Inside a hospital robot's column, the 8 mm aluminium floor plate has an opening of 140 × 110 mm with 16 mm corners, and below it lies a slot open to the room; this part closes the opening from above against dust and splashes. From the opening's centre, posts stand 85 mm to each side, power converters begin 71 mm behind, and leads cross 10 mm above the plate. It carries nothing, the plate may be drilled round the opening, and 50 are needed a year.

A flat lid is enough, since nothing rests on it. It is routed from 3 mm black ABS sheet, with no bend and no mould. It isn't laser-cut: ABS melts at the edge and gives off hydrogen cyanide.

At 164 × 120 mm it laps the opening by 12 mm at the sides and 5 mm at front and back, and stays 3 mm clear of the posts. The wider side laps hold the screws: four 3.4 mm holes on 152 × 90 mm put the M3 threads 6 mm outside the opening's edge, in solid plate. With 3 mm of sheet and 3 mm of screw head, it stays 4 mm below the leads. The corners are rounded to 6 mm.

The part in CadQuery (millimetres):

```python
"""Floor cover."""

import cadquery as cq

CLEAR = {3: 3.4, 4: 4.5, 5: 5.5, 6: 6.6, 8: 9.0}
FLOOR_COVER, FLOOR_COVER_HOLES = (164, 120), (152, 90)  # width and depth of the lid, and the spacing of its holes
SKIN = 3

result = (
    cq.Workplane("XY")
    .box(*FLOOR_COVER, SKIN, centered=(True, True, False))
    .edges("|Z")
    .fillet(6)
    .faces(">Z")
    .workplane(origin=(0, 0, SKIN))
    .rarray(*FLOOR_COVER_HOLES, 2, 2)
    .hole(CLEAR[3])
)
```
